- Carries two wheels of a toy dumper and keeps them on. Each wheel must turn by itself.
- Datum: middle of the vehicle.
- Chassis lugs with 2.6 mm holes; their outer faces are 20.2 mm from the middle.
- Outside each lug runs a zinc hub, 5.6 mm long at its 2.6 mm bore. The bore ends in a well, 7.3 mm across and 3.3 mm deep, in which the end must stay hidden.
- Each hub needs 0.3 to 0.5 mm of end float.
- Load: 39 N up on each tyre, 25.7 mm from the middle. A 90 N pull must not take a wheel off.
- Two per toy, 200,000 a year.

A plain wire with a head at each end does everything asked. It is C10C, zinc-plated, with one head formed cold beforehand. The steel is soft, so the second head can be spun once wheels and chassis are threaded on.

Bending is greatest at the lug: 39 N x 5.5 mm = 215 N mm. In 2.4 mm wire that is about 160 MPa. In 2 mm wire it would be about 275, too close to yield for soft steel.

The length between the heads is 52.4 mm. Lugs and hubs take up 40.4 + 2 x 5.6 = 51.6 mm, which leaves 0.4 mm of float for each hub.

The heads are 3.6 mm across, so they overlap the bore by 0.5 mm all round. A 90 N pull presses there with about 18 MPa. They are 1 mm high with rounded edges, and end about 2 mm inside the well.

The model, in CadQuery:

```python
"""Axle."""

import cadquery as cq

TYRE_Y = 25.7
HUB_W = 7.2
WELL_DEPTH = 3.3
AXLE_D = 2.4
AXLE_HEAD_D = 3.6
HEAD_H = 1
FLOAT = 0.2
AXLE_GRIP = 2 * (TYRE_Y + HUB_W / 2 - WELL_DEPTH + FLOAT)

head = (
    cq.Workplane("XY", origin=(0, 0, AXLE_GRIP / 2))
    .circle(AXLE_HEAD_D / 2)
    .extrude(HEAD_H)
    .faces(">Z")
    .edges()
    .fillet(0.6 * HEAD_H)
)

pin = (
    cq.Workplane("XY")
    .cylinder(AXLE_GRIP, AXLE_D / 2)
    .union(head)
    .union(head.mirror("XY"))
)

result = pin
```
